In a vending machine a cup lift travels sideways on two rail blocks; this part joins the lift to the blocks. The datum is the lift screw's axis at its motor's mounting face. The motor hangs below (22 mm pilot, screws on 31 mm square). The lift's rail, 235 mm long with screws every 25 mm, seats 33 mm behind the axis, its middle 139.7 mm up. Its sliding block passes 3 mm off that seat. Rubber stops stand at 17 and 262.4 mm height, a home switch at 42 mm, 24 mm to the right. The rail blocks bear from behind, 36 mm left and right and 65 mm up, each with four screws on 26 mm square and a steel body 39.4 mm long. A belt clamp is held from behind at 15 mm left and right, 103.6 mm up. A child may press with 100 N on the cup's dish, up to 233 mm ahead of the rail seat. Chilled, damp air; 200 a year.

Motor face and rail seat must be square to each other, so one bent angle carries both: 3 mm S235, laser-cut, folded once, tapped and zinc-plated against the damp.

It is 120 mm wide, which covers the steel bodies of both blocks (111.4 mm). The upright is 274.4 mm high and ends 12 mm above the upper stop. The foot is 60 mm deep and has the motor's pilot hole and four clearance holes.

The child's push makes 100 N x 233 mm = 23.3 N m in the upright. Its weakest row is near the blocks' upper screws, where holes leave about 99 mm of width. There the stress is 23,300 / (99 x 3²/6) = 157 MPa, two thirds of yield, and that ignores the rail's help.

Rail, switch and stops screw into threads in the plate. Blocks and belt clamp get clearance holes, with screws from the front. The clamp's button heads are 2.2 mm high, so the lift's block passes over them by 0.8 mm.

CAD program (build123d, mm):

```python
"""Carriage."""

import math
from functools import cache
from build123d import *

def grid(us, vs):
    return [(u, v) for v in vs for u in us]


def both(size):
    return (-size, size)


CLEAR = {3: 3.4, 4: 4.5, 5: 5.5, 6: 6.6, 8: 9}  # clearance holes
HIGH = (Align.CENTER, Align.CENTER, Align.MAX)
SCREWM_PILOT = 22
NEMA17_HOLES = grid(both(15.5), both(15.5))
RAIL_SEAT = 33
PLATE_T = 3
STOP_Z = 17
BLOCK_LOW = 44.7
HOME_AT = (24, 42)
LIFT_TRAVEL = 190
LIFT_Z = 505
RAIL_Z = 570
BELT_Z = 625
BELT_T = 1.2
BLOCK_X = 36
CARRIAGE_W = 120
ANCHOR_H = 12
ANCHOR_SCREWS = both(15)
XRAIL_BX = 26  # carriage holes' pitch along the rail
XRAIL_BY = 26  # carriage holes' pitch across
ZRAIL_PITCH = 25  # rail holes' pitch
ZRAIL_END = 5  # least distance from a rail hole to the rail's end
XPULLEY_OD = 18.34  # diameter over the teeth


def level(z):
    """The plane at height z, facing up: (x, y)."""
    return Plane.XY.offset(z)


def front(y):
    """The plane at depth y, facing the buyer: (x, z)."""
    return Plane.XZ.offset(-y)


def spots(plane, points, flip=False):
    """Places on a plane, their z along its normal, or against it."""
    return [plane.location * Location((*point, 0), (180 if flip else 0, 0, 0)) for point in points]


def holes(plane, points, d, depth, flip=False):
    """Holes from a plane into the piece that is being built."""
    with Locations(*spots(plane, points, flip)):
        Cylinder(d / 2, depth, align=HIGH, mode=Mode.SUBTRACT)


def rounded(points, radii, close=False):
    """Lines through the points, with an arc of the given radius at each corner."""
    points = [Vector(*point) for point in points]
    corners = range(len(points)) if close else range(1, len(points) - 1)
    radii = radii if isinstance(radii, list) else [radii] * len(corners)
    runs = []
    for k, r in zip(corners, radii):
        a, b = (points[k - 1] - points[k]).normalized(), (points[(k + 1) % len(points)] - points[k]).normalized()
        half = math.radians(a.get_angle(b)) / 2
        reach = r / math.tan(half)
        runs.append((points[k] + a * reach, points[k] + (a + b).normalized() * (r / math.sin(half) - r), points[k] + b * reach))
    edges, last = [], runs[-1][2] if close else points[0]
    for start, middle, end in runs + ([] if close else [(points[-1],) * 3]):
        if (start - last).length > 1e-6:
            edges.append(Edge.make_line(last, start))
        if (end - start).length > 1e-6:
            edges.append(Edge.make_three_point_arc(start, middle, end))
        last = end
    return edges


def sketch_on(plane, edges):
    face = Face(Wire(edges))
    return plane * (face if face.normal_at().Z > 0 else -face)


def outline(plane, points, radii=0):
    """A polygon with round corners."""
    return sketch_on(plane, rounded(points, radii, close=True))


def beside(points, distance, close=False):
    """The polyline that runs at a distance to the left of another."""
    points = [Vector(*point) for point in points]
    normals = [Vector(0, 0, 1).cross(b - a).normalized() for a, b in zip(points, points[1:] + points[:1] * close)]
    before, after = (normals[-1:] + normals[:-1], normals) if close else (normals[:1] + normals, normals + normals[-1:])
    return [tuple(point + (m + n) * (distance / (1 + m.dot(n)))) for point, m, n in zip(points, before, after)]


def folded(plane, points, t, r=None):
    """The section of a bent sheet: the points run along one face with the metal to their left; r is the inside radius."""
    r, other = r or t, beside(points, t)
    lefts = [(b[0] - a[0]) * (c[1] - b[1]) > (b[1] - a[1]) * (c[0] - b[0]) for a, b, c in zip(points, points[1:], points[2:])]
    near, far = [r + t * left for left in lefts], [r + t * (not left) for left in lefts]
    return outline(plane, [*points, *other[::-1]], [0, *near, 0, 0, *far[::-1], 0])


def around(centre, points):
    return [(centre[0] + u, centre[1] + v) for u, v in points]


def nema17_seat(plane, depth):
    holes(plane, [(0, 0)], SCREWM_PILOT + 0.5, depth)
    holes(plane, NEMA17_HOLES, CLEAR[3], depth)


def rail_holes(length, pitch, end):
    count = int((length - 2 * end) // pitch) + 1
    return [pitch * (k - (count - 1) / 2) for k in range(count)]


def drive_points(travel):
    """The rail's screws and the two stops, as (x, z) on the back plate."""
    middle = BLOCK_LOW + travel / 2
    return [(0, middle + z) for z in rail_holes(travel + 45, ZRAIL_PITCH, ZRAIL_END)], [(0, STOP_Z), (0, 2 * middle - STOP_Z)]


def drive_bracket(w, travel, home):
    """The angle that carries motor, rail, stops and home switch."""
    rail, stops = drive_points(travel)
    extrude(folded(Plane.YZ, [(-24, 0), (RAIL_SEAT + PLATE_T, 0), (RAIL_SEAT + PLATE_T, stops[1][1] + 12)], PLATE_T), amount=w / 2, both=True)
    nema17_seat(level(PLATE_T), PLATE_T)
    holes(front(RAIL_SEAT), [*rail, home], 3, PLATE_T)
    holes(front(RAIL_SEAT), stops, 4, PLATE_T)


BLOCK_SCREWS = [point for x in both(BLOCK_X) for point in around((x, RAIL_Z - LIFT_Z), grid(both(XRAIL_BX / 2), both(XRAIL_BY / 2)))]
ANCHOR_Z = BELT_Z - XPULLEY_OD / 2 - BELT_T - LIFT_Z


@cache
def make_carriage():
    with BuildPart() as carriage:
        drive_bracket(CARRIAGE_W, LIFT_TRAVEL, HOME_AT)
        holes(front(RAIL_SEAT), BLOCK_SCREWS + grid(ANCHOR_SCREWS, [ANCHOR_Z - ANCHOR_H / 2]), CLEAR[4], PLATE_T)
    return carriage.part


result = make_carriage()
```
